- Joins a hollow reducer, its motor and a robot's casting, and encloses the spur gears between them in oil.
- Datum: the reducer's output face; z toward the motor, x toward the motor's shaft.
- Reducer: seat at z = 75, spigot 324 mm across up to z = 85, sixteen M12 screws on 354, which straddle the x axis. Its top lies at z = 100.
- Robot casting: seat at z = 100, bore 386, sixteen M10 threads on 408, which straddle the x axis too.
- Central gear: 180 mm across, z = 110 to 130. Pinion: 48 across at x = 110, its end screw reaching z = 101.
- Motor: face at z = 160, pilot 130, four M10 on 165, at 45° to x.
- A 70 mm cable tube turns in the middle, in a 70×85×8 seal.
- On the motor side: M6 threads at (−75, ±45), and an M10×1 oil port.
- Joint torque up to 7,800 N m.
- On one of a robot's two cases, six of the M10 screws also clamp a 35 mm thick stop under the flange, at z = 75. In a crash it takes up to 63 kN at a radius of 247 mm.
- Two per robot, 1,600 a year.

The shape is a stepped dome with an offset motor pad. A sand casting in A356 gives that at 1,600 a year, and one core forms the room over the reducer and round the central gear. It is machined from both sides and painted.

The flange is 430 mm across and 25 thick, from z = 75 to 100. To carry 7,800 N m by friction, each M10 needs 7,800 / (16 × 0.204 × 0.12) = 19.9 kN. A crash on the stop brings up to 63 × 0.247 = 15.6 kN m, which asks for 39.7 kN. A 12.9 screw bears that, but the bare casting doesn't: under a 16 mm head, on 106 mm², it would be pressed with 375 MPa, and A356-T6 has a strength of about 230 MPa. Hardened washers, 20 mm across, must go under the heads; they bring it down to 181 MPa. The stop itself hangs on only six of the screws. To hold it by friction, each would need at least 63 / (6 × 0.12) = 87.5 kN, more than an M10 bears. So in a crash it slips in its holes until the screws' shanks catch it. They take 63 / 6 = 10.5 kN each on average, and the one nearest the blow about twice that: 21 kN is 268 MPa of shear on its 78.5 mm², where a 12.9 screw bears about 700, and 84 MPa on the wall of the flange's hole. The stop holds, but its six screws must be renewed after a crash. The pilot is turned to 385.8 mm.

Over the reducer the core leaves 3 mm of air and a 9 mm web. The dome is about 208 mm across, with 4 mm of room round the central gear. Its roof runs from z = 133 to 160, thick enough for the seal's 8 mm pocket below and the motor's threads above.

A 60 mm pocket lets the pinion pass as the motor is put in. The reducer's and the motor's seats each have a step for an O-ring.

The part in CadQuery (millimetres):

```python
"""Large gear case."""

import math
import cadquery as cq

STOCK = 3
PILOT_PLAY = 0.2  # of a gear case on its reducer and in its casting
PITCH = {6: 1, 10: 1.5, 12: 1.75}
CLEAR = {10: 11}

# axes 1 and 2
motor_square, motor_pilot, motor_bolts, reach = 142, 130, (10, 4, 165), 50
body, flange_z, top, tube, seal = 324, (45, 75), 100, 70, 85
case_bolts, mount_bolts = (12, 16, 354), (10, 16, 408)
module, teeth, face = 2, (22, 88), 20
mount, mount_z, pilot, deck, motor_z = 430, 100, 386, 112, 160
case_tap, bracket, plugs, pocket = 23, (-75, 45), [(-10, -72)], 60

offset = module * sum(teeth) / 2
wheel_z = motor_z - reach

# The radius and the roof of the centre wheel's room.
chamber, roof = module * (teeth[1] + 2) / 2 + 4, wheel_z + face + 3


def turned(profile):
    """Revolves a half section (r, z) about the z axis."""
    return cq.Workplane("XZ").polyline(profile).close().revolve(360, (0, 0, 0), (0, 1, 0))


def disc(d, z0, z1, x=0):
    return cq.Workplane("XY", origin=(x, 0, z0)).circle(d / 2).extrude(z1 - z0)


def tapped(places, d, length):
    """Tapped blind holes, with the drill's point, at the places on a workplane."""
    core = round(d - PITCH[d] + 0.01, 1)
    depth = length + 2.5 * PITCH[d]
    point = core / 2 * math.tan(math.radians(20))
    cutter = turned([
        (0, 0.01), (d / 2, 0.01), (d / 2, -length), (core / 2, -length),
        (core / 2, -depth), (0, -depth - point),
    ]).val()
    return places.eachpoint(lambda loc: cutter.moved(loc), True)


def bolt_circle(plane, bolts):
    """Bolts that straddle the x axis."""
    return cq.Workplane(plane).polarArray(bolts[2] / 2, 180 / bolts[1], 360, bolts[1])


def case_core():
    floor = top + 3
    r = body / 2 - STOCK
    return (
        turned([(0, flange_z[0]), (r + 1, flange_z[0]), (r - 1, floor), (chamber + 1, floor), (chamber, roof), (0, roof)])
        .edges("%CIRCLE").filter(lambda e: abs(e.radius() - (r - 1)) < 0.1).fillet(5)
        .edges("%CIRCLE").filter(lambda e: chamber - 0.1 < e.radius() < chamber + 1.1).fillet(3)
    )


def case_pattern():
    """Flange and pilot, a dome over the centre wheel, and the motor's pad."""
    z0, z1 = flange_z[1] - STOCK, motor_z + STOCK
    dome = (
        turned([
            (0, z0), (mount / 2, z0), (mount / 2 - 0.7, mount_z + STOCK), (pilot / 2 + STOCK, mount_z + STOCK),
            (pilot / 2 + STOCK - 0.3, deck), (chamber + 10, deck), (chamber + 9, z1), (0, z1),
        ])
        .edges("%CIRCLE").filter(lambda e: abs(e.radius() - (chamber + 10)) < 0.1).fillet(5)
    )
    foot = cq.Sketch().rect(motor_square + 2, motor_square + 2).vertices().fillet(19)
    head = cq.Sketch().rect(motor_square, motor_square).vertices().fillet(18)
    pad = (
        cq.Workplane("XY", origin=(offset, 0, deck - 1))
        .placeSketch(foot, head.moved(cq.Location((0, 0, z1 - deck + 1))))
        .loft(ruled=True)
    )
    return dome.union(pad)


seat = cq.Plane((0, 0, flange_z[1]), (1, 0, 0), (0, 0, -1))
motor = cq.Plane((offset, 0, motor_z), (1, 0, 0), (0, 0, 1))
case_top = cq.Plane((0, 0, motor_z), (1, 0, 0), (0, 0, 1))

case = case_pattern().cut(case_core()).intersect(disc(2 * mount, flange_z[1], motor_z))

# Flange face and pilot
r = (pilot - PILOT_PLAY) / 2
case = case.cut(turned([(r, mount_z), (mount, mount_z), (mount, deck + 1), (r - 1.6, deck + 1), (r, deck - 0.6)]))

# Seat of the reducer, with the step that holds an O-ring at its mouth
d, cord = body + PILOT_PLAY, 3
case = case.cut(disc(d, flange_z[1] - 1, flange_z[1] + 12))
case = case.cut(disc(d + 2.6 * cord, flange_z[1] - 1, flange_z[1] + 0.77 * cord))

# Seat of the seal, with a lead-in, and the tube's bore
r = seal / 2
case = case.cut(turned([(0, roof - 1), (r + 0.6, roof - 1), (r + 0.6, roof), (r, roof + 0.6), (r, roof + 8), (0, roof + 8)]))
case = case.cut(disc(tube + 2, 0, motor_z))

# Seat of the motor, with the step that holds an O-ring at its mouth, and the pocket
d, cord = motor_pilot + 0.04, 2
case = case.cut(disc(d, motor_z - 5, motor_z + 1, offset))
case = case.cut(disc(d + 2.6 * cord, motor_z - 0.77 * cord, motor_z + 1, offset))
case = case.cut(disc(pocket, top, motor_z, offset))

# Screw holes
case = case.cut(tapped(bolt_circle(seat, case_bolts), case_bolts[0], case_tap))
case = case.cut(bolt_circle(seat, mount_bolts).circle(CLEAR[mount_bolts[0]] / 2).extrude(flange_z[1] - mount_z))
case = case.cut(tapped(bolt_circle(motor, motor_bolts), motor_bolts[0], 1.5 * motor_bolts[0] + 4))
case = case.cut(tapped(cq.Workplane(case_top).pushPoints([(bracket[0], way * bracket[1]) for way in (-1, 1)]), 6, 10))

# Plugs, M10 x 1
case = case.cut(cq.Workplane(case_top).pushPoints(plugs).circle(9 / 2).extrude(roof - motor_z))
case = case.cut(cq.Workplane(case_top).pushPoints(plugs).circle(10 / 2).extrude(-10))

result = case
```
